The landing skids of a spraying drone are carbon tubes with open ends. This part closes an end.

- Tube: 20 mm outside, 17 mm inside, cut square.
- A foam sleeve of 34 mm diameter surrounds the tube right up to its end.
- Keep out mud, water and spray liquid.
- Cover the cut fibres, which splinter and scratch hands.
- Go in by hand and stay in through rough landings and sliding on stubble.
- 8,000 a year, at very low cost.

A soft part can seal and hold itself without glue, so this is a one-shot moulding in TPE.

The shank is 10 mm long and 17.4 mm across at the head, falling to 17.2 mm near its tip. In a 17 mm bore it is squeezed over the first 9 mm behind the head. A tapered tip lets it start by hand. The shank is hollow, with a wall of 2 to 2.4 mm behind the tip, so it gives way as it is pushed in and then presses outward. The hollow also saves material and cooling time.

The head is 3 mm thick and 20.2 mm across, so it covers the whole cut edge of the tube and stays well inside the foam sleeve's outline. Its outer edge is bevelled. The mould parts at the shoulder between head and shank, and a plain core forms the hollow.

CAD program (FreeCAD, mm):

```python
"""Skid plug."""

import FreeCAD as App
import Part
from FreeCAD import Vector

LEG_D = 20
LEG_WALL = 1.5


def turned(profile):
    """A profile of (radius, z) revolved about the z axis."""
    points = [Vector(r, 0, z) for r, z in profile]
    face = Part.Face(Part.makePolygon(points + points[:1]))
    return face.revolve(Vector(0, 0, 0), Vector(0, 0, 1), 360)


inner = LEG_D / 2 - LEG_WALL
plug = turned([
    (0, -3),
    (LEG_D / 2 - 1, -3),
    (LEG_D / 2, -2),
    (LEG_D / 2 + 0.1, 0),
    (inner + 0.2, 0),
    (inner + 0.1, 9),
    (inner - 0.7, 10),
    (inner - 1.9, 10),
    (inner - 2.2, 0),
    (0, 0),
])

result = plug
Part.show(result)
```
